At a robot's elbow, the forearm tube lies square to the joint's axis. This part joins the two. Datum: centre of the joint's output face, z along the axis toward the joint, x along the forearm.

- Joint flange: 116 mm across, pilot 88 × 5 mm, ten M4 screws on a 100 mm circle at 0, ±30, ±60° and opposite, reaching 8.2 mm in. An M3 alignment screw enters radially from −y at z = −2.5.
- Forearm tube: 75 mm outside, axis at z = −54, its end at x = 47. It is never taken out again. An M3 set screw from the side, at x = 59, fixes its angle.
- Wires with plugs run from the flange into the tube.
- Moment: 150 N m at peak, 220 when the brake slips.
- IP54; people may touch it.
- The foundry cannot heat-treat castings.
- 3,000 a year.

A hollow bend with round ends of different size is a casting's shape; from solid, two crossing bores would leave it heavy. I cast it in A356 in a permanent die round a sand core, machine both ends and paint it. Outside, round sections fan smoothly from 116 mm to 83 mm, so the bend itself has no edge to catch a hand. Its mouth stands 4 mm proud of the forearm tube, where a sharp corner would catch one, so that corner is rounded to 2 mm. The flange's rim is broken by 0.3 mm. The wall is 4.5 mm, but round the socket only 3.9 mm behind the mouth's rounding, 1.9 mm at the mouth's face, and under 3 mm by the shoulder, on the side away from the joint. That holds: even 1.9 mm all round would see 220,000 / (π × 38.55² × 1.9) = 24.8 MPa, and A356 yields at about 80 MPa as cast.

The metal stays as cast, so the M4 threads need depth. The flange end is a ring 14 mm thick, with threads 9.5 mm deep. The screws use 8.2 mm, two diameters, and the holes stay blind, which keeps water out.

The tube is bonded into a socket 20 mm deep, against a shoulder. With the brake slipping, the bond sees 220,000 / (π × 37.5² × 20) = 2.5 MPa. The set screw holds the angle while the glue cures. An 84 mm opening behind the pilot seat and 71 mm behind the socket let the plugs through.

The model, in build123d:

```python
"""Elbow counterpart."""

import math
from functools import cache
from build123d import *

WRIST_OFFSET = 109.15  # axis 5 beside axis 1
PITCH = {3: 0.5, 4: 0.7, 5: 0.8, 6: 1}
WASHER = {3: (7, 0.5), 4: (9, 0.8)}
PILOT_PLAY = 0.045  # a side, between modules
LEAD_IN = 0.5
EDGE = 0.3
BOARD_T = 1.6
PLATE_T = 1.5
DOG_THREAD = 7
DOG_WAY = 3.2
PIN_HEAD_T = 2.5
PIN_FREE = 0.7  # head under the star, brake off
READER_T = 1.5
MAGNET_GAP, MAGNET_SETTING = 0.4, 1  # over the reader; how far the ring can be set along its flat each way
BRIDGE_SCREW_Y = 38.5
TIE_HEAD = 4.4


class Module:
    """Sizes of a joint module, (large, small). z runs from the output face to the cap, and the branch points along +y."""

    def __init__(m, name, column):
        pick = lambda *sizes: sizes[column]
        m.NAME = name
        # Skin
        m.R = pick(58, 38.5)
        m.H = pick(66.2, 48)  # the branch's axis
        m.S = pick(68.5, 46.65)  # the branch's face
        m.FOOT = pick(7.6, 6.5)  # the housing's end; a spanner passes between it and the flange screws' washers
        m.RIM_Z, m.RIM_TILT = pick((104.5, 21), (76.5, 18))
        m.BLEND_SIDE, m.BLEND_CROTCH = pick((28, 6), (19, 4.5))
        m.CAP_Z, m.CAP_LEAN, m.CAP_ROUND = pick((136.5, 2.4, 8), (99, 1.2, 10))  # the third wrist's cap clears the forearm in every pose
        # Flange between modules
        m.FLANGE_T = pick(3, 2.5)
        m.PILOT_R, m.PILOT_L = pick((44, 5), (28, 4))
        m.M = pick(4, 3)
        m.SCREW_R, m.SCREW_L, m.THREAD = pick((50, 12, 9.5), (33, 10, 8))
        m.SCREWS = [side + a for side in (0, 180) for a in pick((-60, -30, 0, 30, 60), (-54, -18, 18, 54))]
        m.TWIST = pick(11, 13)  # from a keyhole's eye to its stop
        m.EYE_D = WASHER[m.M][0] + 0.5
        m.RING_R, m.RING_T = pick((54.6, 1), (36.6, 0.8))
        m.SEAM_W = m.FOOT - m.FLANGE_T
        m.RING_W = m.SEAM_W - 0.3
        m.DOG_Z, m.DOG_ANGLE = pick((-2.5, 270), (-2.3, 90))
        # Strain wave gear, sizes 25 and 14
        m.GEAR_R, m.GEAR_SCREW_R, m.GEAR_SCREWS, m.GEAR_SCREW_L = pick((55, 51, 12, 35), (35, 32, 8, 25))
        m.SPLINE_R, m.OUT_SCREW_R, m.OUT_SCREWS, m.OUT_SCREW_L = pick((42, 38.5, 16, 16), (25, 22, 12, 12))
        m.MESH_R = pick(32.3, 18)
        m.SPLINE_Z, m.RACE_Z, m.BRIM_Z, m.GEAR_TOP, m.SEAT = pick((8, 17, 34, 37, 39.5), (6, 13, 24, 26, 28))
        m.GEAR_THREAD = m.RACE_Z + m.GEAR_SCREW_L - m.SEAT + 1.2
        m.DOWEL_AT = (-m.GEAR_SCREW_R, 0)
        m.ROLLER, m.ROLLERS = pick((6, 36), (3.6, 36))
        m.OUT_RING, m.BRIM_RING, m.CORD = pick((67, 92, 1.2), (38, 56, 0.6))  # O-rings
        m.OUT_HEAD_Z = m.M + 0.4 - m.PILOT_L
        # Motor shaft, bearings and lip seal
        m.SHAFT_R, m.SHAFT_BORE_R = pick((15, 12), (8.5, 6))
        m.BEARING_R, m.BEARING_W, m.PRELOAD = pick((21, 7, 1.3), (13, 5, 1))
        m.PRELOAD_T, m.LIP_R = pick(0.7, 0.4), m.BEARING_R - 1.5
        m.CAM_R, m.CAM_TOP = m.SHAFT_R + 0.5, pick(20, 15)
        m.LAND_R = m.SHAFT_R + 1
        m.SEAL_R, m.SEAL_W, m.SEAL_HUB_R = pick((22.5, 6, 26), (13.5, 4, 16))
        m.TUBE_R, m.TUBE_WALL = pick((10, 1.5), (5, 1))
        m.STEADY_R, m.STEADY_W = pick((13.5, 4), (7.5, 4))
        m.SHAFT_Z = m.SPLINE_Z - m.BEARING_W
        m.PRELOAD_Z = m.SHAFT_Z - m.PRELOAD
        # Frameless motor
        m.STATOR_R, m.GAP_R, m.ROTOR_BORE_R = pick((42.5, 31.5, 17), (25, 17, 10))
        m.STACK, m.END_TURNS, m.SLOTS, m.POLES = pick((23, 5.5, 18, 20), (14, 4, 12, 14))
        m.STACK_Z = m.SEAT + 1.5 + m.END_TURNS
        m.STACK_TOP = m.STACK_Z + m.STACK
        m.CEILING = m.STACK_TOP + m.END_TURNS + 1.5
        m.REAR_Z = m.STACK_TOP + 3.5  # rear bearing
        m.LIP_Z = m.REAR_Z + m.BEARING_W
        m.LEAD_ANGLE, m.LEAD_W, m.LEAD_R = pick((120, 12, 43.5), (125, 8, 26.5))  # groove for the motor's leads, between two gear screws
        m.LEAD_Z = (m.STACK_TOP + m.CEILING) / 2
        # Inside of the housing
        m.ROOM_R, m.BARREL_R, m.POCKET_Z, m.DECK = pick((53.5, 46.8, 57.5, 81), (34.5, 28.8, 42.5, 57))
        m.HUB_R, m.HUB_TOP = pick((25, 84.5), (15.5, 59))
        m.BRANCH_FLOOR = pick(43, 27)
        m.POST_R = pick(46.5, 30)
        m.POSTS = pick((45, 135, 225, 315), (30, 150, 270))
        m.BOARD_POSTS = pick((34, 146, 236, 304), (45, 165, 285))  # of its own, so that no push on the cap reaches the encoders' readers
        m.RIBS = pick(((0, 32), (180, 32), *(((a + b) / 2, 19) for a, b in zip(m.POSTS, m.BOARD_POSTS))), ((22, 32), (157.5, 17), (277.5, 17)))  # angle, width
        m.LUGS = pick((20, 78, 102, 160, 250, 290), (55, 125, 220, 320))
        m.PIN_X = pick(47, 28.5)
        m.FEET = pick([(x, y) for x in (46, -46) for y in (11.5, -11.5)], [])  # the large wire plate has posts of its own
        # Board, wire plate and cap on their standoffs
        m.LOW_POST, m.PLATE_POST, m.CAP_POST = pick((20, 35, 45), (15, 27, 5))
        m.CAP_SCREW_L = pick(6, 5)
        m.BOARD_Z = m.DECK + m.LOW_POST
        m.BOARD_TOP = m.BOARD_Z + BOARD_T
        m.PLATE_Z = m.DECK + m.PLATE_POST
        m.POST_TOP = pick(m.DECK, m.PLATE_Z + PLATE_T) + m.CAP_POST
        m.BOARD_R, m.BOARD_BACK, m.BOARD_SIDE = pick((51, 42.5, 42.5), (33.6, 25, 34))
        m.PLUGS = {  # x, y, angle: 48 V and bus toward the shaft (J1, J3) and toward the branch (J2, J4), motor, brake, fused outlet for the wrists or the tool
            "J1": pick((-9, -36, 0), (-11, -19.25, 0)), "J3": pick((5, -38, 0), (10, -23, 0)),
            "J2": pick((24.5, 35, 90), (10.5, 19, 0)), "J4": pick((24, 24, 90), (0, 19.5, 270)),
            "J5": pick((0, BRIDGE_SCREW_Y, 0), (-8, 18, 90)), "J6": pick((31, -22, 0), (21, -13, 0)), "J7": pick((16, -36, 0), (-22, -7, 90))}
        m.LEADS = {"J1": pick(52, 31), "J2": pick(42, 27), "J3": pick(60, 36), "J4": pick(50, 23), "J5": pick(95, 72), "J6": pick(35, 22), "J7": pick(55, 37)}  # free lengths
        m.TIE_Z = pick(112, 77.3)  # the tie mount, on a flat of the wall over the branch
        m.GROMMET_HOLE, m.GROMMET_FLATS, m.GROMMET_D, m.GROMMET_LIP = pick((12, 10, 15, 1.8), (8, 6.6, 10.5, 1.5))  # the plugs pass the hole
        m.GROMMET_BORE, m.GROMMET_MOUTH = pick((2.4, 6.4), (1.8, 4))  # the bundles are 2.5 and 3.2, and 1.9 and 2.2 across
        m.SLEEVE_Z = PLATE_T + m.GROMMET_LIP
        m.GRIP_Z = m.PLATE_Z + m.SLEEVE_Z + TIE_HEAD / 2
        # Brake stack and encoders
        m.STAR_R, m.STAR_ROOT_R, m.STAR_T = pick((42.6, 21, 1.5), (26.1, 12, 1.2))
        m.SPOKE_ROOT, m.SPOKE_TIP = pick((6.8, 2.6), (4.2, 1.9))
        m.SHIM_R, m.SHIM_T, m.WAVE_H, m.WAVE_T = pick((21, 1, 1.4, 0.65), (12, 0.5, 0.8, 0.35))
        m.CLIP_T, m.GROOVE_R, m.CLIP_B, m.CLIP_LUG = pick((1.5, 14.3, 3.5, 5), (1, 8.1, 2.3, 3.8))  # DIN 471
        m.FLAT_X = pick(14.55, 8.15)  # two flats on the shaft drive the friction washers
        m.STAR_Z = pick(90.2, 62.4)
        m.FRICTION = (m.STAR_Z - m.SHIM_T, m.STAR_Z + m.STAR_T)
        m.WAVE_Z = m.FRICTION[0] - m.WAVE_H
        m.SHIM_Z = m.WAVE_Z - m.SHIM_T
        m.CLIPS = (m.SHIM_Z - m.CLIP_T, m.FRICTION[1] + m.SHIM_T)
        m.PIN_D, m.PIN_GUIDE, m.PIN_NECK_D, m.PIN_NECK, m.PIN_HEAD_D = pick((6, 15, 4, 27, 14), (4, 10, 2.8, 15, 9))
        m.HEAD_Z = m.STAR_Z - PIN_FREE - PIN_HEAD_T
        m.PIN_Z = m.HEAD_Z - m.PIN_NECK - m.PIN_GUIDE
        m.PIN_FLOOR, m.PIN_SPOT = m.PIN_Z - 1.5, pick(15, 12)
        m.SPRING_D, m.SPRING_WIRE, m.SPRING_COILS, m.SPRING_FITTED, m.SPRING_FREE = pick((8, 0.6, 4.5, 8, 13.5), (5.6, 0.35, 4, 5.5, 12))
        m.SPRING_Z, m.SPRING_SEAT = m.HEAD_Z - m.SPRING_FITTED, m.SPRING_D + 0.4
        m.SOLENOID_D, m.SOLENOID_L, m.PLUNGER_D, m.COIL_OHMS = pick((13, 22, 6, 50), (11, 18, 5, 96))
        m.DISC_Z, m.DISC_R, m.DISC_BORE_R = m.BOARD_Z - 3, pick(23, 17), m.SHAFT_R + 1.5
        m.SHAFT_TOP = m.DISC_Z + 1
        m.MAGNET_Z = m.BOARD_TOP + READER_T + MAGNET_GAP
        m.MAGNET_R, m.MAGNET_T, m.MAGNET_HUB_L = pick((17, 3, 5), (11.5, 1.5, 4.5))
        m.TUBE_Z, m.TUBE_TOP = 1 - m.PILOT_L, m.MAGNET_Z + m.MAGNET_T + m.MAGNET_HUB_L
        m.TUBE_FLAT_L = m.MAGNET_HUB_L + MAGNET_SETTING


LARGE, SMALL = Module("Large", 0), Module("Small", 1)
FORE_Y = WRIST_OFFSET - SMALL.H - SMALL.S
FORE_R = 37.5
BEND_DROP = LARGE.S - FORE_Y
BEND_REACH, BEND_END_R, BEND_WALL = 67, 41.5, 4.5
BEND_RING, BEND_SOCKET = 14, 20
BEND_ROUND = 2  # the socket's mouth stands proud of the tube, in reach of hands
ALIGN_AT = 8  # alignment screws, from each seam
UP = (Align.CENTER, Align.CENTER, Align.MIN)
DOWN = (Align.CENTER, Align.CENTER, Align.MAX)


def polar(radius, angle):
    return radius * math.cos(math.radians(angle)), radius * math.sin(math.radians(angle))


def circle_of(radius, angles):
    """Points on a circle: at the angles given, or so many evenly spaced, the first half a step from +x."""
    if isinstance(angles, int):
        angles = [(k + 0.5) * 360 / angles for k in range(angles)]
    return [polar(radius, a) for a in angles]


def section(*corners):
    """Half section of a round piece from corners (r, z); a third number is a chamfer, or a radius if negative."""
    with BuildSketch(Plane.XZ) as half:
        Polygon(*[c[:2] for c in corners], align=None)
        for r, z, size in (c for c in corners if len(c) == 3):
            corner = half.vertices().sort_by_distance((r, z, 0))[0]
            chamfer(corner, size) if size > 0 else fillet(corner, -size)
    return half.sketch


def turned(half):
    with BuildPart() as piece:
        revolve(half, Axis.Z)
    return piece.part


def tapped(d, depth):
    """A blind tapped hole, down from z = 0; the drill goes two pitches deeper."""
    core, end = (d - PITCH[d]) / 2, -depth - 2 * PITCH[d]
    return turned(section((0, 0), (0, end), (core, end), (core, -depth), (d / 2, -depth), (d / 2, 0)))


def pilot_bore(m):
    """The seat for a flange's pilot, down from z = 0."""
    depth = m.PILOT_L + 0.5
    return turned(section((0, 0), (0, -depth), (m.PILOT_R, -depth), (m.PILOT_R, -LEAD_IN), (m.PILOT_R + LEAD_IN, 0)))


def dog_seat(m):
    """Where a seam's alignment screw bears on the pilot; its z points outward."""
    return Rot(0, 0, m.DOG_ANGLE) * Pos(m.PILOT_R - PILOT_PLAY, 0, m.DOG_Z) * Rot(0, 90, 0)


def dog_thread(m):
    """Through the wall round a pilot's seat."""
    outside = m.R - m.PILOT_R + 1
    return dog_seat(m) * turned(section((0, -0.5), (1.5, -0.5), (1.5, DOG_THREAD), (DOG_WAY / 2, DOG_THREAD), (DOG_WAY / 2, outside), (0, outside)))


def bend_body(inset):
    """The elbow's bend: round sections that fan from the flange face at z = 0 to the forearm's socket on +x."""
    rings = []
    for angle in range(0, 91, 15):
        c, s = polar(1, angle)
        outer = Vector(BEND_REACH - (BEND_REACH + LARGE.R) * c, 0, -(BEND_DROP + BEND_END_R) * s)
        inner = Vector(BEND_REACH - (BEND_REACH - LARGE.R) * c, 0, -(BEND_DROP - BEND_END_R) * s)
        across = outer - inner
        plane = Plane((outer + inner) / 2, x_dir=-across, z_dir=across.cross(Vector(0, 1, 0)))
        rings.append(Wire.make_circle(across.length / 2 - inset, plane))
    return Solid.make_loft(rings)


def bend_socket():
    """The end face of the elbow counterpart; its z points along the forearm."""
    return Plane((BEND_REACH, 0, -BEND_DROP), x_dir=(0, 0, 1), z_dir=(1, 0, 0))


@cache
def bend_room():
    """The counterpart's cored inside, which leaves a ring for the flange screws and a collar for the tube."""
    with BuildPart() as room:
        add(bend_body(BEND_WALL))
        split(bisect_by=Plane.XY.offset(-BEND_RING), keep=Keep.BOTTOM)
        split(bisect_by=bend_socket().offset(-BEND_SOCKET - 4), keep=Keep.BOTTOM)
        Cylinder(LARGE.PILOT_R - 2, BEND_RING + 12, align=DOWN)
        with Locations(bend_socket()):
            Cylinder(FORE_R - 2, BEND_SOCKET + 6, align=DOWN)
    return room.part


with BuildPart() as bend:
    add(bend_body(0))
    fillet(bend.faces().sort_by(Axis.X)[-1].edges(), BEND_ROUND)  # the socket's mouth
    chamfer(bend.faces().sort_by(Axis.Z)[-1].edges(), EDGE)  # the flange's rim
    add(bend_room(), mode=Mode.SUBTRACT)
    add(pilot_bore(LARGE), mode=Mode.SUBTRACT)
    add(dog_thread(LARGE), mode=Mode.SUBTRACT)
    with Locations(circle_of(LARGE.SCREW_R, LARGE.SCREWS)):
        add(tapped(LARGE.M, LARGE.THREAD), mode=Mode.SUBTRACT)
    with Locations(bend_socket()):
        Cylinder(FORE_R + 0.1, BEND_SOCKET, align=DOWN, mode=Mode.SUBTRACT)
    with Locations(Plane((BEND_REACH - ALIGN_AT, 0, -BEND_DROP), z_dir=(0, 1, 0))):  # alignment screw
        Cylinder(1.5, LARGE.R, align=UP, mode=Mode.SUBTRACT)

result = bend.part
```
